This cover closes the rear half of a lifting robot from above. Heights are from the floor, distances from the middle of the wheel axle, in mm. It lies on a band whose top is 175 high, in a plan 584 wide that ends in an arc 412 behind. Posts with M4 threads stand under it at 264 each side, 170 and 265 behind, and at 78 each side, 388 behind. Below, a contactor reaches 210. In the middle a lift plate, 389 wide and reaching 194 behind, moves up and down; fingers need 25 round it. Wheel arches of radius 110 surround the axle, 90 high, from 270 outward. The front cover meets it above the axle. A lidar, 38 across and 32 high, stands 350 behind and 82 to the right and looks backward; it has two M3 threads 26 apart and a plug 8 square below. The lowered deck is at 290. Yearly need: 500.

Two things pull against each other: the contactor wants height, and the lidar wants a free view back. So the cover has two levels. The main part rises to 215, which leaves 212 inside, 2 above the contactor. It ends 322 behind the axle, and from there a low shelf at 178 carries the lidar in the open.

It is moulded in PC-ABS with a 3 mm wall. The raised sides slope by 8° and the top edge is rounded by 8. The opening for the lift is 440 wide and reaches 220 behind, which keeps the 25 for fingers.

Four of the posts stand under the raised part. There the cover has wells 13 across that go down to the shelf's level, so all six screws are the same short countersunk M4. The shelf has a 13 mm hole for the lidar's plug between two screw holes. Cut-outs with a seam of 0.5 clear the wheel arches.

CAD program (OpenSCAD, mm):

```openscad
// Rear cover.

$fn = 144;
eps = 0.01;

HALF_WIDTH = 292;
HALF_LENGTH = 412;
END_R = 600;
CORNER_R = 90;
RIM_Z = 62;
BAND_TOP = 175;
COVER_TOP = 215;
WALL = 3;
SEAM = 0.5;
COVER_DRAFT = 8;
BAND_DRAFT = 2;
COVER_INSET = 7;
PLATE_INSET = 11;
COVER_EDGE_R = 8;
REAR_WALL_Y = -322;
REAR_WALL_R = 30;
REAR_OPENING = [[120, -220], [220, -140], [220, 40], [-220, 40], [-220, -140], [-120, -220]];
REAR_SCANNER_AT = [82, -350];
ARCH_R = 110;
ARCH_BACK = 270;
WHEEL_D = 180;
AXLE_Z = WHEEL_D / 2;
CLEAR_3 = 3.4;
CLEAR_4 = 4.5;
LEAD_IN = 0.5;
SINK = 2.24;
REAR_POSTS = [[264, -170], [264, -265], [78, -388]];
REAR_SCANNER_HOLES = 26;
REAR_SCANNER_PLUG_D = 8;

function both_sides(points) = [for (side = [-1, 1], p = points) [side * p[0], p[1]]];

// Plain holes down from height z.
module holes(points, z, d, depth) {
    for (p = points)
        translate([p[0], p[1], z - depth - eps])
            cylinder(d = d, h = depth + 2 * eps);
}

// The seat of an ISO 10642 head, with its clearance hole's chamfer.
module countersink(points, z, d, clear) {
    h = (SINK * d - clear) / 2 + LEAD_IN;
    for (p = points)
        translate([p[0], p[1], z + LEAD_IN - h])
            cylinder(h = h, r1 = clear / 2, r2 = SINK * d / 2 + LEAD_IN);
}

// The body in plan: straight sides, arched ends and round corners.
module outline(inset = 0) {
    offset(r = CORNER_R - inset)
        offset(delta = -CORNER_R)
            intersection() {
                square([2 * HALF_WIDTH, 2 * HALF_LENGTH], center = true);
                for_end(1);
                for_end(-1);
            }
}

module for_end(side) {
    translate([0, side * (HALF_LENGTH - END_R)])
        circle(END_R, $fn = 360);
}

// A drafted solid with a rounded top edge, from a convex plan.
module mound(z0, z1, draft, edge_r = 0) {
    steps = 12;
    centre_z = z1 - edge_r;
    centre_inset = (centre_z - z0) * tan(draft) + edge_r / cos(draft);
    edge = edge_r == 0
        ? [[z1, centre_inset]]
        : [for (i = [0 : steps])
            let (a = draft + (90 - draft) * i / steps)
            [centre_z + edge_r * sin(a), centre_inset - edge_r * cos(a)]];
    hull() {
        translate([0, 0, z0])
            linear_extrude(eps)
                children();
        for (e = edge)
            translate([0, 0, e[0] - eps])
                linear_extrude(eps)
                    offset(delta = -e[1])
                        children();
    }
}

// The raised part in plan, running past the seam at the front.
module cover_plan() {
    offset(r = REAR_WALL_R)
        offset(delta = -REAR_WALL_R)
            intersection() {
                outline(COVER_INSET);
                translate([-HALF_WIDTH, REAR_WALL_Y])
                    square([2 * HALF_WIDTH, 60 - REAR_WALL_Y]);
            }
}

// The raised part of the cover; with wall, the room under it.
module cover_mound(wall = 0) {
    z0 = BAND_TOP - (wall > 0 ? 10 : 0);
    inset = wall / cos(COVER_DRAFT) + (z0 - BAND_TOP) * tan(COVER_DRAFT);
    mound(z0, COVER_TOP - wall, COVER_DRAFT, COVER_EDGE_R - wall)
        offset(delta = -inset)
            cover_plan();
}

// Screw wells of the rear cover; with wall, their outside.
module wells(wall = 0) {
    top = COVER_TOP - wall;
    bottom = BAND_TOP + (wall > 0 ? -1 : WALL);
    r = 13 / 2 + wall;
    for (p = both_sides(REAR_POSTS))
        if (p[1] > REAR_WALL_Y)
            translate([p[0], p[1], bottom])
                cylinder(h = top - bottom + eps, r1 = r - (top - bottom) * tan(1), r2 = r);
}

module cover_end() {
    rotate([90, 0, 90])
        translate([0, 0, -400])
            linear_extrude(800)
                polygon([
                    [-SEAM + 1, RIM_Z + 50],
                    [500, RIM_Z + 50],
                    [500, COVER_TOP + 10],
                    [-SEAM - 1, COVER_TOP + 10]
                ]);
}

module wheel_arches() {
    for (x = [-400, ARCH_BACK - 2])
        translate([x, 0, AXLE_Z])
            rotate([0, 90, 0])
                cylinder(r = ARCH_R + SEAM, h = 400 - ARCH_BACK + 2, $fn = 360);
}

module rear_cover() {
    difference() {
        union() {
            cover_mound();
            mound(BAND_TOP, BAND_TOP + WALL, 20)
                outline(PLATE_INSET);
        }
        difference() {
            cover_mound(WALL);
            wells(2);
        }
        wells();
        countersink(both_sides(REAR_POSTS), BAND_TOP + WALL, 4, CLEAR_4);
        cover_end();
        mound(COVER_TOP - 2 * WALL, COVER_TOP + 1, BAND_DRAFT)
            offset(r = 15)
                offset(delta = -15)
                    polygon(REAR_OPENING);
        wheel_arches();
        holes(both_sides(REAR_POSTS), BAND_TOP + WALL, CLEAR_4, WALL);
        holes([for (side = [-1, 1]) REAR_SCANNER_AT + [side * REAR_SCANNER_HOLES / 2, 0]],
              BAND_TOP + WALL, CLEAR_3, WALL);
        holes([REAR_SCANNER_AT], BAND_TOP + WALL, REAR_SCANNER_PLUG_D + 5, WALL);
    }
}

rear_cover();
```
